Please design the piece that holds a ball screw's fixed bearing on the base of a linear stage. It takes all the thrust: 1340 N at a stall, either way.

Datum, in mm: bearing's motor-side face x=0, base's top z=0, centre line y=0. The bearing is 22 outside and 11 wide, its axis at z=25.2. A separate cap holds the last 4 mm of its outer ring with four M2.5 screws, 28 apart across and 11.6 in height.

On the motor side a lock nut, 17.5 across its corners, turns against the inner ring; its set screw lies at x=-4. A 20 mm coupling follows from x=-6.7. The base offers M4 slot nuts at y=±10, a 4.02 dowel hole at x=-4.5 and a way for an M4 screw from below at x=2.5. Load plates pass at z=40.7. The support must be able to turn square to the screw. Dry air, 1,500 a year.

Thrust at 25.2 above the base makes 33.8 N m of tilt, and that shapes the piece: an upright 9 thick with a foot 13 long and 8 thick, which reaches under the coupling. It is milled from 6061-T6 flat bar and black anodised. Bending at the top of the foot is 1340 × 17.2 / (38 × 9² / 6) = 45 MPa.

The bearing sits 7 deep against a 2 mm shoulder. The shoulder's 19 bore touches only the outer ring and lets the lock nut turn inside it.

Two M4 screws in the foot lie 6.5 from its toe. Alone they would need 2.6 kN each against a push toward the motor. An M4 thread under the upright, 17.5 from the toe, can hold the tilt with 1.9 kN.

One pressed dowel takes the thrust. A second would stop the support from turning square to the screw.

The part in CadQuery (millimetres):

```python
"""Support. Origin under the upright's motor side, 2 mm nearer the motor than the brief's x = 0; the foot points to -x."""

import math
import cadquery as cq

AXIS_Z = 45  # screw and motor above the floor
EDGE = 0.4  # edge break of the milled pieces
LEAD_IN = 0.5  # chamfer at the mouth of a seat
TAP_DRILL = {2.5: 2.05, 3: 2.5, 4: 3.3, 5: 4.2}
CLEARANCE = {2.5: 2.9, 3: 3.4, 4: 4.5, 5: 5.5}
DRILL_ANGLE = 118
TAP_ROOM = 1.5  # drilled hole under a blind thread
THREAD_MOUTH = 0.15  # chamfer of a tapped hole
DOWEL_L = 10
DOWEL_PRESS = 3.98
DOWEL_DRILL, DOWEL_MOUTH = 3.8, 0.3
DOWEL_ROOM = 1  # drilled hole under a reamed one
BASE_H = 20
SLOT_Y = 10
PAD_Z = BASE_H - 0.2
PLATE_T = 9
PLATE_R = 3
SUPPORT_W = 38
SUPPORT_H = 39
SUPPORT_AXIS = AXIS_Z - PAD_Z
FOOT_L, FOOT_T, FOOT_R = 13, 8, 2
FOOT_SCREW_X, FOOT_M, FOOT_CBORE, FOOT_SINK = -FOOT_L / 2, 4, 7.5, 5
FOOT_DOWEL_X = -2.5  # one pin takes the thrust, and lets the support square itself to the screw
HEEL_X = PLATE_T / 2
HEEL_THREAD = 7
SHOULDER_BORE, SHOULDER_T = 19, 2  # the bearing's outer ring stops here
BEARING_D = 22
RETAINER_M, RETAINER_THREAD = 2.5, 5.4
RETAINER_HOLES = (28, 11.6)  # the cap's screws, across and in height


def point_length(d):
    return d / 2 / math.tan(math.radians(DRILL_ANGLE / 2))


def blind_hole(d, depth, drill, room, mouth):
    """What a tapped or reamed blind hole takes away, from z = 0 down: mouth chamfer, finished length, drilled rest and point."""
    return (
        cq.Workplane("XZ")
        .polyline([
            (0, 0),
            (d / 2 + mouth, 0),
            (d / 2, -mouth),
            (d / 2, -depth),
            (drill / 2, -depth),
            (drill / 2, -depth - room),
            (0, -depth - room - point_length(drill)),
        ])
        .close()
        .revolve(360, (0, 0), (0, 1))
        .val()
    )


def tapped_hole(m, depth, room=TAP_ROOM):
    return blind_hole(m, depth, TAP_DRILL[m], room, THREAD_MOUTH)


upright = (
    cq.Workplane("XY")
    .box(PLATE_T, SUPPORT_W, SUPPORT_H, centered=(False, True, False))
    .edges("|X and >Z")
    .fillet(PLATE_R)
    .faces(">X")
    .edges()
    .chamfer(EDGE)
)

foot = (
    cq.Workplane("XY", origin=(-FOOT_L, 0, 0))
    .box(FOOT_L, SUPPORT_W, FOOT_T, centered=(False, True, False))
    .edges("<X and >Z")
    .fillet(FOOT_R)
)

# seat of the bearing 30/8
seat = (
    cq.Workplane("XY", origin=(0, 0, SUPPORT_AXIS))
    .polyline([
        (0, 0),
        (0, SHOULDER_BORE / 2 + LEAD_IN),
        (LEAD_IN, SHOULDER_BORE / 2),
        (SHOULDER_T, SHOULDER_BORE / 2),
        (SHOULDER_T, BEARING_D / 2),
        (PLATE_T - LEAD_IN, BEARING_D / 2),
        (PLATE_T, BEARING_D / 2 + LEAD_IN),
        (PLATE_T, 0),
    ])
    .close()
    .revolve(360, (0, 0), (1, 0))
)

retainer_hole = tapped_hole(RETAINER_M, RETAINER_THREAD)
dowel_hole = blind_hole(DOWEL_PRESS, DOWEL_L / 2, DOWEL_DRILL, DOWEL_ROOM, DOWEL_MOUTH)
heel_hole = tapped_hole(FOOT_M, HEEL_THREAD)

support = (
    upright.union(foot)
    .cut(seat)
    .copyWorkplane(cq.Workplane("YZ", origin=(PLATE_T, 0, SUPPORT_AXIS)))
    .rarray(*RETAINER_HOLES, 2, 2)
    .cutEach(lambda loc: retainer_hole.moved(loc), True)
    .copyWorkplane(cq.Workplane("XY", origin=(0, 0, FOOT_T)))
    .pushPoints([(FOOT_SCREW_X, y) for y in (-SLOT_Y, SLOT_Y)])
    .cboreHole(CLEARANCE[FOOT_M], FOOT_CBORE, FOOT_SINK, FOOT_T)
    .copyWorkplane(cq.Workplane("YX", origin=(FOOT_DOWEL_X, 0, 0)))
    .pushPoints([(0, 0)])
    .cutEach(lambda loc: dowel_hole.moved(loc), True)
    .copyWorkplane(cq.Workplane("YX", origin=(HEEL_X, 0, 0)))
    .pushPoints([(0, 0)])
    .cutEach(lambda loc: heel_hole.moved(loc), True)
)

result = support
```
